- Supports the rear edge of a server's motherboard, where a row of connectors is pushed home, above a floor of 1 mm sheet.
- Datum: x from the tray's middle, y from its front, z from its underside.
- Floor top z 1. It has holes for M3 screws from below at x ±206 (y 599, 643) and x ±90 (y 620).
- Board: underside z 6, rear edge y 640, soldered leads beneath. Its M3 screws are at x ±200, -143.5, 152.5 (y 606, 633); x -103, -30, 37, 112 (y 606); x -62, 4, 70.5 (y 633).
- Load: 1,000 N rearward to forward, spread along the row, at z 21.
- Room: x ±214, y 590 to 650.
- 2,000 a year.

The push acts about 18 mm above the bar's middle, so it twists the bar with 18 N·m, half to each end. Stiffness in torsion grows with the cube of thickness. I use 4 mm of the 5 mm under the board, in S235 steel, 422 x 54 mm.

Past the two holes near each end, the shear stress is 3 x 9,000/(43 x 4²) = 39 MPa. The twist at mid-length is about 0.6°, without help from floor or board. The pairs of floor screws at the ends stand 44 mm apart to take the moment.

The bar is laser cut, then drilled and tapped M3 in six places, where 4 mm gives enough thread. Fifteen holes of 5.4 mm take clinched standoffs that carry the board 1 mm clear. Because leads hang into that gap, the bar is powder coated as insulation, with the holes masked. The coat alone is not safe: soldered leads commonly stand 1 mm proud, which leaves no gap, and their sharp ends can pierce a coat of about 0.1 mm. So a polycarbonate film, 0.25 mm thick and 0.3 mm with its adhesive, is stuck on the bar's top. It has the bar's outline and fifteen holes of 6.5 mm round the standoffs, and goes on after they are clinched. I also ask the board's designer for leads that end at most 0.5 mm below the board, cut to length before soldering. That leaves 1 - 0.1 - 0.3 - 0.5 = 0.1 mm clear, and if the board bends further, the leads meet the film and not the coat.

The part in CadQuery (millimetres):

```python
"""Board stiffener. Carries the moment of the rear connectors' mating force out to the floor screws at its ends.

x and y are the tray's; z is from the bar's underside, which lies on the floor at the tray's z 1.
The insulating film on the bar's top is a piece of its own, and isn't drawn here.
"""

import cadquery as cq

SIDES = (-1, 1)
BOARD_X = 211
STANDOFF_D = 5.4
GUIDE_X = (-62, 70.5)
CONTROL_X = 4
BAR_Y = (594, 648)
BAR_T = 4
BAR_ROWS = (606, 633)
BAR_POSTS = [(x, y) for x in (-200, -143.5, 152.5, 200) for y in BAR_ROWS] + [(x, BAR_ROWS[0]) for x in (-103, -30, 37, 112)]
WELL_POSTS = [(x, BAR_ROWS[1]) for x in (*GUIDE_X, CONTROL_X)]  # their screws also hold two guide sockets and a connector on the board
BAR_SCREWS = [(s * x, y) for s in SIDES for x, y in ((206, 599), (206, 643), (90, 620))]


bar = (
    cq.Workplane("XY")
    .moveTo(0, sum(BAR_Y) / 2)
    .rect(2 * BOARD_X, BAR_Y[1] - BAR_Y[0])
    .extrude(BAR_T)
    .pushPoints(BAR_POSTS + WELL_POSTS)
    .circle(STANDOFF_D / 2)
    .cutBlind(BAR_T)
    .pushPoints(BAR_SCREWS)
    .circle(3 / 2)
    .cutBlind(BAR_T)
)

result = bar
```
